Backbone of a button pusher's drive. Places are x (across), then (y rearward, z up), in mm from the housing's centre.

- Motor against x 2.7 from the left: Ø4 pilot at (-5.76, 9.25).
- Output journal Ø4.85 at (-7.5, 0), x 2.55 to 4.1; 15 N.
- Two 1 × 12 gear pins from the right: (-0.28, 5.95) from x 2; (6.56, 7.47) from x 1. Gear backs: x 4.25 and 5.3.
- Cell 15.6 × 27 along x at (7.6, -7.8), entering from behind.
- Right cover at x 12.8, 1.4 screws: (-3.3, -8.5), (-11, 8.75), (12.7, 2.4). Sockets 0.4 deep at the first two: Ø3.2 and Ø2.65.
- Left case at x -2.7, 1.4 screws: (-7.5, -8.3), (1.7, 9.6); and x -12.8: (12.7, 2.4). Sockets 0.4 deep at the first two: Ø3.25.
- Housing bosses: y -2.4 at x ±10.4, z -12.4 (1.7 screws); y -12.5 at x 11, z 10.7 (1.4).
- Back the slider at y -12.625. Seat on the housing's guide rib: y -12.5, x 6.33 to 7.33.
- Main board's underside: z 13.6, front edge y -10.9. The lead's plug hangs from it at x -8.6, y 7.9, down to z 7.3, and is reached from behind.
- Height limit ±15.5; the housing's crush ribs at x 3.7 stand in to ±15.36; 200,000 yearly.

Shaft centres matter most, so one 1.3 mm plate at x 2.7 to 4.0 carries the journal bore, the motor's pilot and both pin seats. All are drawn along x. Glass-filled nylon keeps this thin plate stiff, and moulding makes all the seats at once.

The pins stand in blind seats. Their 2.6 mm bosses end 0.1 short of the gears' backs and serve as thrust faces.

A 1.2 mm wall curves round the cell with 0.1 mm of radial room and is open to the rear. Below it, a foot takes the two lower housing screws; above it, a bulkhead screens the gears.

Posts of 3.3 mm reach the cover and the case. Those at the front end in short spigots, which locate before the screws pull. The upper front post is a beam 3 mm deep, so that the top housing screw can cross it. A 1.1 mm rail along the front edge backs the slider.

CAD program (FreeCAD, mm):

```python
"""Frame. Middle plate of the drive, with the cell's cradle"""

import math
import FreeCAD as App
import Part
from FreeCAD import Vector

CUBE = 34.5
DRAFT = 0.5  # degrees, by which walls, posts and screw pilots leave the mould
FIT = 0.1  # round the cell, and between bosses and gears
LEAD_IN = 0.3
RIB_T = 1
BOSS_X = 10.4
BOSS_Z = -12.4
TOP_BOSS_X = 11
TOP_BOSS_Z = 10.7
MOUNT_SCREW = 1.7
MOUNT_SEAT_D = 3.6
CASE_SCREW = 1.4
PILOT_DEEP = 6.1
FILLED_PILOT = 0.8
SCREW_PLAY = 0.2
RACK_MODULE = 0.5
PINION_TEETH = 18
OUTPUT = Vector(0, -7.5, 0)
PINION_R = RACK_MODULE * PINION_TEETH / 2
RACK_LINE = OUTPUT.y - PINION_R
SLIDER_W, SLIDER_PLAY = 12.4, 0.125
SLIDER_BACK = RACK_LINE - 1.25 * RACK_MODULE
GUIDE_X = SLIDER_W / 2 + SLIDER_PLAY
RAIL_Y, RAIL_T, RAIL_END = SLIDER_BACK + SLIDER_PLAY, 1.1, GUIDE_X + RIB_T
STAGES = [(0.2, 10, 54, 0.4, -0.4), (0.25, 12, 44, 0.3, -0.3), (0.3, 10, 36, 0.5, -0.15), (0.4, 10, 36, 0.4, 0)]
CENTRES = [module * ((pinion + wheel) / 2 + sum(shifts)) for module, pinion, wheel, *shifts in STAGES]  # precision mouldings, held to 0.03
X_AXIS = Vector(1, 0, 0)
PIN_A = OUTPUT + App.Rotation(X_AXIS, 39.5).multVec(Vector(0, CENTRES[3], 0))  # carries the first and third gear
PIN_B = PIN_A + App.Rotation(X_AXIS, 12.5).multVec(Vector(0, CENTRES[2], 0))  # carries the second
MOTOR = PIN_A + App.Rotation(X_AXIS, 149).multVec(Vector(0, CENTRES[0], 0))
PIN_D = 1
PIN_A_X = 2
PIN_B_X = 1
PIN_BOSS_D = 2.6
PIN_PLAY = 0.02
FIRST_GEAR_X = (4.25, 5.05, 6.6)
SECOND_GEAR_X = (5.3, 6.4, 9.05)
JOURNAL_D = 5
MOTOR_BOSS_D = 4
CELL = Vector(0, 7.6, -7.8)
CELL_D = 15.6
BAY_R = CELL_D / 2 + FIT
PLATE_T, PLATE_X, PLATE_TOP, PLATE_REACH, PLATE_HEEL = 1.3, 2.7, 12.3, 15.4, 3.1
SIDE_X = 12.8
CRADLE_T = 1.2
SHELF_Z = CELL.z + BAY_R + CRADLE_T
BULKHEAD_Y, BULKHEAD_TOP = 12.6, 11.2
FOOT_Y, FOOT_SEAT = -2.4, -1.35
BEAM_T, BEAM_TOP, BEAM_SPIGOT_D, DRIVER_ROOM = 3, 12.5, 2.6, 3.6
COVER_SCREWS = [Vector(0, -3.3, -8.5), Vector(0, RAIL_Y + BEAM_T / 2, 8.75)]
MOTOR_SCREWS = [Vector(0, -7.5, -8.3), Vector(0, 1.7, 9.6)]
REAR_SCREW = Vector(0, 12.7, 2.4)
POST_D = 3.3
SPIGOT_L = 0.4
LEDGE_L = 1
BOARD_FRONT = -10.9
BOARD_Z = 13.6


def at(x, place=Vector(0, 0, 0)):
    """The point at x on the axis through a place."""
    return Vector(x, place.y, place.z)


def path(*points):
    """Straight lines through points given by y and z."""
    return Part.makePolygon([Vector(0, y, z) for y, z in points])


def span(y0, y1, z0, z1, inset=0):
    """A rectangle between limits."""
    y0, y1, z0, z1 = y0 + inset, y1 - inset, z0 + inset, z1 - inset
    return path((y0, z0), (y1, z0), (y1, z1), (y0, z1), (y0, z0))


def drafted(section, x, length, *limits):
    """A section extruded from x along the shafts, narrowing by the draft."""
    near = section(*limits)
    far = section(*limits, inset=abs(length) * math.tan(math.radians(DRAFT)))
    return Part.makeLoft([near.translated(at(x)), far.translated(at(x + length))], True, True)


def bore(x, place, facing, diameter, depth, lead_in=LEAD_IN, draft=0.0):
    """The room of a hole with a chamfered mouth, in a face at x that looks toward +x (1) or -x (-1); with draft it has its diameter at the bottom."""
    r = diameter / 2
    mouth = r + (depth - lead_in) * math.tan(math.radians(draft))
    points = [(0, 0), (depth, 0), (depth, r), (lead_in, mouth), (0, mouth + lead_in), (0, 0)]
    profile = Part.Face(Part.makePolygon([Vector(-facing * deep, radius, 0) for deep, radius in points]))
    return profile.revolve(Vector(0, 0, 0), X_AXIS, 360).translated(at(x, place))


def cradle_section(top=BULKHEAD_TOP, inset=0):
    """The wall round the cell, with the foot for the mounting screws below it and, above, the bulkhead that keeps fingers from the gears."""
    outer, inner = BAY_R + CRADLE_T - inset, BAY_R + inset
    shelf_top, shelf_low = CELL.z + outer, CELL.z + inner
    foot_top = CELL.z - 0.5 - inset
    wall_low = CELL.z - 2 + inset
    foot_low = -PLATE_REACH + inset
    outer_start = Vector(0, CELL.y - math.sqrt(outer**2 - (foot_top - CELL.z) ** 2), foot_top)
    inner_end = Vector(0, CELL.y - math.sqrt(inner**2 - (wall_low - CELL.z) ** 2), wall_low)
    diagonal = Vector(0, -math.sqrt(0.5), math.sqrt(0.5))
    outer_arc = Part.Arc(outer_start, CELL + diagonal * outer, Vector(0, CELL.y, shelf_top)).toShape()
    inner_arc = Part.Arc(Vector(0, CELL.y, shelf_low), CELL + diagonal * inner, inner_end).toShape()
    bulkhead = path(
        (CELL.y, shelf_top),
        (BULKHEAD_Y + inset, shelf_top),
        (BULKHEAD_Y + inset, top - inset),
        (BULKHEAD_Y + CRADLE_T - inset, top - inset),
        (BULKHEAD_Y + CRADLE_T - inset, shelf_low),
        (CELL.y, shelf_low),
    )
    foot = path(
        (inner_end.y, wall_low),
        (FOOT_Y + CRADLE_T - inset, wall_low),
        (FOOT_Y + CRADLE_T - inset, foot_low),
        (FOOT_Y + inset, foot_low),
        (FOOT_Y + inset, foot_top),
        (outer_start.y, foot_top),
    )
    return Part.Wire([outer_arc] + bulkhead.Edges + [inner_arc] + foot.Edges)


def ledge():
    """The front corner of a plate, on which the main board's edge lies."""
    return span(RAIL_Y + RAIL_T, BOARD_FRONT + LEDGE_L, MOTOR.z, BOARD_Z)


def beam_section(inset=0):
    """The upper post of the gear cover, made tall enough for the drive's top screw to cross it."""
    centre = COVER_SCREWS[1]
    r = BEAM_T / 2 - inset
    front, back, top = centre.y - r, centre.y + r, BEAM_TOP - inset
    arc = Part.Arc(Vector(0, front, centre.z), centre - Vector(0, 0, r), Vector(0, back, centre.z)).toShape()
    return Part.Wire([arc] + path((back, centre.z), (back, top), (front, top), (front, centre.z)).Edges)


def rail_section(inset=0):
    front, back = RAIL_Y + inset, RAIL_Y + RAIL_T - inset
    reach = PLATE_REACH - inset
    c = LEAD_IN - (2 - math.sqrt(2)) * inset
    return path((back, -reach), (back, reach), (front + c, reach), (front, reach - c),
                (front, -reach + c), (front + c, -reach), (back, -reach))


def mounting_holes():
    """Holes through the frame's foot, each with a flat seat for its screw."""
    return [
        Part.makeCylinder(diameter / 2, 1 - y, Vector(x, y, BOSS_Z), Vector(0, 1, 0))
        for diameter, y in ((MOUNT_SCREW + SCREW_PLAY, FOOT_Y - 0.1), (MOUNT_SEAT_D, FOOT_SEAT))
        for x in (-BOSS_X, BOSS_X)
    ]


def top_hole():
    """The top screw's way through the frame's beam."""
    return Part.makeCylinder((CASE_SCREW + SCREW_PLAY) / 2, BEAM_T, Vector(TOP_BOSS_X, RAIL_Y, TOP_BOSS_Z), Vector(0, 1, 0))


right = PLATE_X + PLATE_T
sections = [
    span(RAIL_Y + RAIL_T, PLATE_HEEL, -PLATE_REACH, PLATE_TOP),
    span(0, BULKHEAD_Y + CRADLE_T, SHELF_Z - CRADLE_T, PLATE_TOP),
    ledge(),
    rail_section(),
    beam_section(),
    cradle_section(),
]
solids = [Part.Face(section.translated(at(PLATE_X))).extrude(at(PLATE_T)) for section in sections]
solids.append(Part.makeCylinder(POST_D / 2, PLATE_T, at(PLATE_X, REAR_SCREW), X_AXIS))
frame = solids[0].fuse(solids[1:])
frame = frame.cut(Part.makeCylinder(BAY_R, PLATE_T + 2, at(PLATE_X - 1, CELL), X_AXIS)).removeSplitter()
frame = frame.fuse(drafted(rail_section, right, RAIL_END - right))
frame = frame.fuse(drafted(cradle_section, right, SIDE_X - right))

# The beam for the top screw, and a notch in the bulkhead through which screw and driver reach it
frame = frame.fuse(drafted(beam_section, right, SIDE_X - right))
frame = frame.fuse(Part.makeCylinder(BEAM_SPIGOT_D / 2, SPIGOT_L, at(SIDE_X, COVER_SCREWS[1]), X_AXIS))
frame = frame.cut(drafted(span, SIDE_X, TOP_BOSS_X - DRIVER_ROOM / 2 - SIDE_X,
                          BULKHEAD_Y - 1, CUBE / 2, TOP_BOSS_Z - DRIVER_ROOM / 2, BOARD_Z))
frame = frame.cut(bore(SIDE_X + SPIGOT_L, COVER_SCREWS[1], 1, FILLED_PILOT * CASE_SCREW, PILOT_DEEP, 0.2, DRAFT))
frame = frame.cut(top_hole())

# On the left the bulkhead stays low, so that the lead's plug is reached from the back
frame = frame.fuse(drafted(cradle_section, PLATE_X, -SIDE_X - PLATE_X, REAR_SCREW.z))

# Posts for the gear cover and the motor case; the front ones end as spigots
for x, end, places in ((right, SIDE_X + SPIGOT_L, COVER_SCREWS[:1]), (right, SIDE_X, [REAR_SCREW]),
                       (PLATE_X, -PLATE_X - SPIGOT_L, MOTOR_SCREWS), (PLATE_X, -SIDE_X, [REAR_SCREW])):
    facing = math.copysign(1, end)
    length = abs(end - x)
    end_r = POST_D / 2 - length * math.tan(math.radians(DRAFT))
    for place in places:
        frame = frame.fuse(Part.makeCone(POST_D / 2, end_r, length, at(x, place), Vector(facing, 0, 0)))
        frame = frame.cut(bore(end, place, facing, FILLED_PILOT * CASE_SCREW, PILOT_DEEP, 0.2, DRAFT))

# Blind seats, whose bosses are the gears' thrust faces; the gear cover shuts the pins in
for place, x, thrust in ((PIN_A, PIN_A_X, FIRST_GEAR_X[0] - FIT), (PIN_B, PIN_B_X, SECOND_GEAR_X[0] - FIT)):
    frame = frame.fuse(Part.makeCylinder(PIN_BOSS_D / 2, thrust - x + 0.9, at(x - 0.9, place), X_AXIS))
    frame = frame.cut(bore(thrust, place, 1, PIN_D + PIN_PLAY, thrust - x, 0.2))

# Bearing of the output shaft and pilot of the motor
frame = frame.cut(bore(right, OUTPUT, 1, JOURNAL_D, PLATE_T, 0.2))
frame = frame.cut(bore(PLATE_X, MOTOR, -1, MOTOR_BOSS_D + 0.04, PLATE_T, 0.2))
for hole in mounting_holes():
    frame = frame.cut(hole)

result = frame.removeSplitter()
Part.show(result)
```
